Under the top plate of a motion platform, a leg's rod ends in an eye that must swing about two crossed axes in one plane. This part joins the axes. On the first it turns in two blocks whose inner faces are 50 mm either side of the centre and whose outer faces are at 86 mm. Each has a needle bearing for a 20 mm journal, which starts 0.5 mm inside the face, and a 1.5 mm thrust washer before it. Caps with M10 screws go on the outer ends. On the second axis it grips a 19.99 mm pin, 64.3 mm long, that carries the eye. The eye is 36 mm thick and 46 mm wide, and its washers stand 0.5 mm proud on each side. A 45 mm round nut sits on the rod 38 to 50 mm below the pin. The rod swings 42° each way about the pin and carries up to 10.2 kN. Make 180 a year.

A frame with a window lets the eye sit exactly at the crossing of both axes. The body is 96.8 x 64 x 38 mm, which leaves 0.1 mm of play at each thrust washer. The window is 37.2 mm wide for the eye and its washers, and 84 mm long for the swing.

At 42° the nut's side would reach 47 mm from the centre at the frame's lower face, where the window ends at 42 mm. So both ends are bevelled at 45° from below.

This leaves end walls 6.4 mm thick and 28 mm high. Half the peak load, 5.1 kN, acts 13.3 mm outside a wall's middle and twists each half of it with 34 N m, about 100 MPa.

The journals are raceways for the needles, so 16MnCr5 is turned and milled from solid, case-hardened and ground. The pin's bores are 19.96 mm for a press fit.

The model, in build123d:

```python
"""Gimbal."""

from build123d import *

BLOCK_T = 36
UPPER_SEAT = 50
JOURNAL, PIN_SEAT = 19.99, 19.96  # 20 h6 in sealed HK2016 needle bearings; the upper pin is pressed into its gimbal
UNDERCUT_R, UNDERCUT_DEEP = 0.5, 0.35  # grinding relief at the trunnions' shoulders
WASHER_T = 1.5
END_PLAY = 0.1
WASHER_SUNK = 1
CAP_GAP = 0.5
CAP_THREAD = 20
WINDOW_LEAD = 1
GIMBAL_W, GIMBAL_H, WINDOW_L, WINDOW_R = 64, 38, 84, 3.5
WINDOW_BEVEL = 10  # at both ends, for the eye's swing
GIMBAL_L = 2 * (UPPER_SEAT - WASHER_T - END_PLAY)
EYE_T = 36
WINDOW_W = EYE_T + 2 * (WASHER_T - WASHER_SUNK + END_PLAY)
LEAD_IN = 0.5
METRIC = {4: (0.7, 3.3, 4.5, 8, 4.5), 5: (0.8, 4.2, 5.5, 10, 5.5), 6: (1, 5, 6.6, 11, 6.5), 8: (1.25, 6.8, 9, 14, 8.5), 10: (1.5, 8.5, 11, 18, 10.5), 16: (2, 14, 17.5, 26, 16.5)}
HIGH = (Align.CENTER, Align.CENTER, Align.MAX)


def tapped(d, deep, spare=3):
    """Blind tapped holes at the current locations, drilled spare pitches deeper."""
    pitch, core = METRIC[d][:2]
    Hole(d / 2, deep)
    Hole(core / 2, deep + spare * pitch)
    with Locations((0, 0, -deep - spare * pitch)):
        Cone(0, core / 2, 0.3 * core, align=HIGH, mode=Mode.SUBTRACT)


def lead_in(d):
    """Chamfers the mouths of the bores at the current locations."""
    Cone(d / 2 - LEAD_IN, d / 2 + LEAD_IN, 2 * LEAD_IN, align=HIGH, mode=Mode.SUBTRACT)


def trunnion_end(seat):
    return seat + BLOCK_T + CAP_GAP


def trunnions(seat, length):
    """Adds the two journals along x to a body of this length, each tapped for its cap."""
    end, r = trunnion_end(seat), JOURNAL / 2
    with BuildSketch() as half:
        Polygon((0, 0), (end, 0), (end, r - LEAD_IN), (end - LEAD_IN, r), (length / 2 + UNDERCUT_R, r), (length / 2 + UNDERCUT_R, r - UNDERCUT_DEEP + UNDERCUT_R), (0, r - UNDERCUT_DEEP + UNDERCUT_R), align=None)
        with Locations((length / 2 + UNDERCUT_R, r - UNDERCUT_DEEP + UNDERCUT_R)):
            Circle(UNDERCUT_R, mode=Mode.SUBTRACT)
        mirror(about=Plane.YZ)
    revolve(half.sketch, Axis.X)
    with Locations(*[Rot(0, turn, 0) * Pos(0, 0, end) for turn in (90, -90)]):
        tapped(10, CAP_THREAD)


def across(half):
    """The two places on the y axis that look outward."""
    return [Rot(turn, 0, 0) * Pos(0, 0, half) for turn in (-90, 90)]


with BuildPart() as gimbal:
    Box(GIMBAL_L, GIMBAL_W, GIMBAL_H)
    trunnions(UPPER_SEAT, GIMBAL_L)
    with BuildSketch():
        RectangleRounded(WINDOW_L, WINDOW_W, WINDOW_R)
    extrude(amount=GIMBAL_H, both=True, mode=Mode.SUBTRACT)
    chamfer(gimbal.faces().sort_by(Axis.Z)[0].inner_wires()[0].edges(), WINDOW_LEAD)
    with BuildSketch(Plane.XY.offset(-GIMBAL_H / 2)):
        with GridLocations(WINDOW_L - 2 * WINDOW_R, 0, 2, 1):
            SlotCenterToCenter(WINDOW_W - 2 * WINDOW_R, 2 * (WINDOW_R + WINDOW_BEVEL), rotation=90)
    extrude(amount=WINDOW_BEVEL + LEAD_IN, taper=45, mode=Mode.SUBTRACT)
    with Locations(*across(GIMBAL_W / 2)):
        Hole(PIN_SEAT / 2, GIMBAL_W / 2)
        lead_in(PIN_SEAT)

result = gimbal.part
```
